The spray hose on a drone's arm must not swing in the rotor's wash. Design the holder that carries it below the arm.

The arm is a plain round tube, 40 mm in diameter, which must not be drilled. The hose is 8 mm outside, runs parallel to the arm and lies 36 mm below the arm's axis, centre to centre. There it passes under the motor's clamp at the arm's end. Two holders go on each of four arms, so we need 2,400 a year.

Fitters can reach the tube's open end before the motor goes on, and the hose is threaded in later. The holder carries only a short length of full hose, but it must stay where it is put through vibration, daily hosing and fertiliser, and must not scratch the tube.

With no hole allowed in the tube, the holder has to grip by its own spring. PA6 is tough and flexible enough to slide on, but it swells in water, which this grip can't afford, so the clip is made of black acetal (POM). 2,400 a year suits an injection mould.

The jaw wraps about 280° of the tube. Its free bore is 38 mm, 2 mm under the tube, which keeps it tight. The 4 mm wall lets it open that far as it is slid on from the tube's end, and stretches by less than 1%. The gap at the top gives it the freedom to spread, and is 24 mm wide, so that fingers can part the tips to start it on the tube.

Below hangs a closed eye of 8.4 mm bore, 35 mm from the jaw's centre. The tube sits 1 mm above that centre, since it is larger than the free jaw, so the hose lies 36 mm below the arm. The hose slides through it and can't drop out. The eye's wall is 1.6 mm, and a web 3 mm thick joins eye and jaw. The clip is 8 mm wide, with 0.6° of draft, and has no loose parts.

A thinner jaw in PA6 wouldn't stay where it is put. With a 1.6 mm wall, a bore 0.6 mm under the tube and PA6 at 1,000 N/mm², each tip would press with 0.53 × 1,000 × 2.73 / (1.47 × 20.5³) = 0.11 N. Tips and back together would give 0.4 N, so about 0.1 N would slide the clip along. Soaked PA6 also grows by 2% or more, which is 0.8 mm on the bore, and the jaw would then be loose.

With acetal at 2,600 N/mm², each tip of the 4 mm jaw presses with 1.77 × 2,600 × 42.7 / (1.47 × 21³) = 14 N, and the whole jaw with 51 N. It takes about 10 N to slide, and still about 5 N if the plastic relaxes by half. Acetal hardly swells in water.

The model, in CadQuery:

```python
"""Hose clip in black acetal (POM). A sprung jaw that grips the arm tube, with an eye for the hose on -Y."""

import math

import cadquery as cq

TUBE_D = 40
HOSE_D = 8
HOSE_Z = -36  # from the arm's axis
CLIP_W = 8
CLIP_WALL = 4
EYE_WALL = 1.6
DRAFT = 0.6  # degrees, each way from the middle

r = TUBE_D / 2 - 1  # the free jaw; the tube springs it open
eye = HOSE_Z + TUBE_D / 2 - r  # from the jaw's centre, above which the tube's axis lies


def outline(z, inset):
    """The clip's outline at height z, with every side moved into the material by inset."""
    inner = r + inset
    outer = r + CLIP_WALL - inset
    eye_r = HOSE_D / 2 + EYE_WALL - inset
    web = 1.5 - inset

    def tip(radius):
        """Where the +x side of the mouth meets a circle about the jaw's centre."""
        along = math.sqrt(radius**2 - inset**2)
        length = math.hypot(20, 24)
        return (20 * along + 24 * inset) / length, (24 * along - 20 * inset) / length

    xi, yi = tip(inner)
    xo, yo = tip(outer)
    web_top = -math.sqrt(outer**2 - web**2)
    web_bottom = eye + math.sqrt(eye_r**2 - web**2)
    return (
        cq.Workplane("XY", origin=(0, 0, z))
        .moveTo(xo, yo)
        .threePointArc((outer, 0), (web, web_top))
        .lineTo(web, web_bottom)
        .threePointArc((0, eye - eye_r), (-web, web_bottom))
        .lineTo(-web, web_top)
        .threePointArc((-outer, 0), (-xo, yo))
        .lineTo(-xi, yi)
        .threePointArc((0, -inner), (xi, yi))
        .close()
        .val()
    )


inset = CLIP_W / 2 * math.tan(math.radians(DRAFT))
body = cq.Solid.makeLoft([outline(0, 0), outline(CLIP_W / 2, inset)], True)
hose = (
    cq.Workplane("XY")
    .center(0, eye)
    .circle(HOSE_D / 2 + 0.2)
    .extrude(CLIP_W / 2, taper=-DRAFT)
)

result = cq.Workplane(obj=body).cut(hose).mirror("XY", union=True)
```
